- Fixed axle of a small free-running wheel that sits between two plastic cheeks.
- Datum: middle of the wheel, along the axle, in mm.
- Bearings: two, bore 8, from 16 to 23 on either side, each followed by a 1 mm shim.
- Cheeks: from 24 to 28 on either side, with 8.1 holes.
- It goes in from one side and must stay in place, yet come out for service.
- Beyond 34 on either side, grass and stones catch on anything that protrudes.
- Load: 149 N across the axle at worst, shared by both bearings.
- Always wet in season, with fertiliser at times.
- 120,000 a year.

Strength doesn't set the diameter. Each bearing takes 75 N, 6.5 mm from the middle of its cheek, so the bending is 485 N mm and the stress in an 8 mm pin is 10 MPa. The bearings' bore decides. The shank is ground to 7.99 mm, so they slide on by hand and don't rattle.

Stainless steel 304 resists the wet and forms well cold. One blow makes a head 13 mm wide and 2 thick, which is cheaper than turning it from bar. At the other end a rolled groove, 7 mm at its root, takes a retaining clip that comes off with a screwdriver.

Head and groove are 56.4 mm apart, about 0.3 more than the cheeks measure, so the clip goes on without squeezing the fork. The ends stand only 2 to 3 mm outside the cheeks.

The model, in CadQuery:

```python
"""Caster axle."""

import cadquery as cq

CASTER_W = 46
FORK_IN = CASTER_W / 2 + 1
FORK_T = 4
AXLE_D, AXLE_END = 7.99, FORK_IN + FORK_T + 0.2  # g6 in the 608 bearings
AXLE_GROOVE = (7, AXLE_END, AXLE_END + 0.95)  # DIN 6799 7


def axle_profile(d=AXLE_D):
    return [(0, -AXLE_END - 2), (6, -AXLE_END - 2), (6.5, -AXLE_END - 1.5), (6.5, -AXLE_END), (d / 2, -AXLE_END), (d / 2, AXLE_END + 2.3), (3.5, AXLE_END + 2.8), (0, AXLE_END + 2.8)]


profile = axle_profile()
groove = AXLE_GROOVE

d, z0, z1 = groove
pin = cq.Workplane("XZ").polyline(profile).close().revolve(360, (0, 0), (0, 1))
ring = (
    cq.Workplane("XZ")
    .polyline([(d / 2, z0), (d, z0), (d, z1), (d / 2, z1)])
    .close()
    .revolve(360, (0, 0), (0, 1))
)

result = pin.cut(ring)
```
